Under the floor of a moulded ABS tub runs a grid of ribs that end 2.5 mm above the bench, and this part closes them so that floor and ribs resist bending as a box. From the tub's centre, its rebate measures 292.6 x 245.6 mm between bowed sides of 312.8 mm radius (left and right) and 637.8 mm (front and rear), with 15.8 mm corners; four 12 mm rubber feet pass through at x ±112, y ±84, a 4 mm moulding stub stands at the centre, and a lead pocket at x −87, 15.5 mm wide, needs a floor out to the tub's front face, 1.4 mm beyond the rebate. Expect splashes of buffer and 1,000 pieces a year.

To work as the lower skin of a box, the plate must be bonded to every rib, not just held at its edge. ABS sheet suits this because solvent cement joins it to the ABS tub.

A thickness of 1.5 mm leaves 1 mm above the bench, so the unit stands on its feet and not on the plate. One thickness with no bends means that a steel-rule die can cut the outline and all the holes in one stroke.

The outline is 0.3 mm inside the rebate all round, so the rebate places the plate while the cement sets. The foot holes are 13 mm, which lets each foot through with 0.5 mm a side, and a 4.4 mm hole clears the stub.

At the front left a tongue 17.3 mm wide runs on to the tub's face and floors the lead pocket. It is wider than the pocket, so it covers the opening from side to side.

The model, in build123d:

```python
"""Bottom plate. Closes the ribs under the floor; its tongue floors the positive pocket.

z = 0 is the plate's underside, 1 mm above the bench; x and y run from the tub's centre, with the front at -Y.
"""

import math
from build123d import *

DRAFT = 1
HALF_X, HALF_Y = 148.5, 125
SIDE_R, FRONT_R, CORNER_R = 315, 640, 18
BASE_Z = 2
BASE_TOP = 49
POCKET_W = 15.5
RIB_T = 1.8
RIB_PITCH = 28
BOTTOM_T = 1.5
BOTTOM_INSET = 2.5
FOOT_X, FOOT_Y = 4 * RIB_PITCH, 3 * RIB_PITCH  # on the outer rib crossings
FOOT_ROOM = 13
SPRUE_D = 4.4  # hole round the 4 mm stub of the sprue
PLUS_X = -87
PLUS_Y = -106.5
FRONT = (Align.CENTER, Align.MAX)


def lean(height, angle=DRAFT):
    return height * math.tan(math.radians(angle))


def outline(inset=0):
    """The tub's bowed plan at its rim, drawn in by inset."""
    with BuildSketch() as plan:
        Rectangle(3 * HALF_X, 3 * HALF_Y)
        for side in (-1, 1):
            with Locations((0, side * (FRONT_R - HALF_Y))):
                Circle(FRONT_R - inset, mode=Mode.INTERSECT)
            with Locations(Location((side * (SIDE_R - HALF_X), 0), 90)):
                Circle(SIDE_R - inset, mode=Mode.INTERSECT)
        fillet(plan.vertices(), CORNER_R - inset)
    return plan.sketch


def bottom_plan(play=0):
    """The bottom plate with its tongue under the positive pocket, or with play its rebate."""
    with BuildSketch() as plan:
        add(outline(lean(BASE_TOP - BASE_Z) - 2 * play))
        with Locations((PLUS_X, PLUS_Y)):
            Rectangle(POCKET_W + RIB_T + 2 * play, POCKET_W, align=FRONT, mode=Mode.INTERSECT)
        add(outline(BOTTOM_INSET - play))
        Circle(SPRUE_D / 2 - play / 3, mode=Mode.SUBTRACT)
    return plan.sketch


with BuildPart() as plate:
    with BuildSketch():
        add(bottom_plan())
        with GridLocations(2 * FOOT_X, 2 * FOOT_Y, 2, 2):
            Circle(FOOT_ROOM / 2, mode=Mode.SUBTRACT)
    extrude(amount=BOTTOM_T)

result = plate.part
```
